This body holds the live pieces of a small heating head that is rested on a dented car panel. Distances z are from the centre of the working face.

- A U-shaped ferrite core: two round poles, 8 across, at y ±7.5, from the face to z 16; then a yoke 23 x 8, to z 23.
- A copper hairpin of 4 mm rod: legs at x ±8.5, its bend passing between the poles with its centreline at z 4.5. The legs leave the back and plug into a handpiece.
- An outer tube, 32 outside, 30 bore and 34 long, slides on from behind and ends at z 45.
- The pole ends must touch the panel; the hairpin must not.
- The hairpin loses about 40 W, for up to 25 s from cold.
- It is slid over paint.
- 3,000 a year.

The hairpin is threaded between the core's two poles, so I cast the body round both. Filled epoxy, gelled under pressure with the face down, leaves no voids and brings the pole ends out flush.

The front 11 mm has the tube's full 32 mm diameter. Behind it the body drops to 29.9, which leaves a thin glue gap in the 30 mm bore and a shoulder for the tube to stop against. It ends level with the tube at 45.

Below the hairpin's bend 2.5 mm of resin remains, enough to keep copper off the panel yet close enough to heat it. Between rod and poles there is 1.5 mm. The face's edge is rounded by 1.5 mm, so that no corner digs into the paint.

A 25 s heat puts 1 kJ into about 50 g of resin, some 20 K once it has spread. Next to the rod it is hotter, and that needs a test.

The model, in CadQuery:

```python
"""Dent block body."""

import cadquery as cq

LEG_APART = 17
PLAY = 0.1
ROD_D = 4
DENT_D, DENT_L, DENT_FACE_L, DENT_SLEEVE_T, DENT_PIN_L = 32, 45, 11, 1, 32  # DENT_PIN_L: how far the hairpin's legs stand out behind the body
POLE_D, POLE_APART = 8, 15
POLE_L, YOKE_T, LOOP_DEPTH = 16, 7, 4.5


def make_dent_loop():
    """A bent rod."""
    x, top, bend = LEG_APART / 2, DENT_L + DENT_PIN_L, LOOP_DEPTH + LEG_APART / 2
    path = (
        cq.Workplane("XZ")
        .moveTo(-x, top)
        .lineTo(-x, bend)
        .threePointArc((0, LOOP_DEPTH), (x, bend))
        .lineTo(x, top)
    )
    start = cq.Plane(origin=(-x, 0, top), xDir=(1, 0, 0), normal=(0, 0, -1))
    return cq.Workplane(start).circle(ROD_D / 2).sweep(path)


def make_dent_core():
    poles = (
        cq.Workplane("XY")
        .pushPoints([(0, -POLE_APART / 2), (0, POLE_APART / 2)])
        .circle(POLE_D / 2)
        .extrude(POLE_L)
    )
    yoke = (
        cq.Workplane("XY")
        .workplane(offset=POLE_L)
        .slot2D(POLE_APART + POLE_D, POLE_D, 90)
        .extrude(YOKE_T)
    )
    return poles.union(yoke, clean=False)


body = (
    cq.Workplane("XY")
    .circle(DENT_D / 2)
    .extrude(DENT_FACE_L)
    .faces("<Z")
    .edges()
    .fillet(1.5)
)
sleeved = cq.Workplane("XY").circle(DENT_D / 2 - DENT_SLEEVE_T - PLAY / 2).extrude(DENT_L)
body = (
    body.union(sleeved)
    .cut(make_dent_core(), clean=False)
    .cut(make_dent_loop(), clean=False)
)

result = body
```
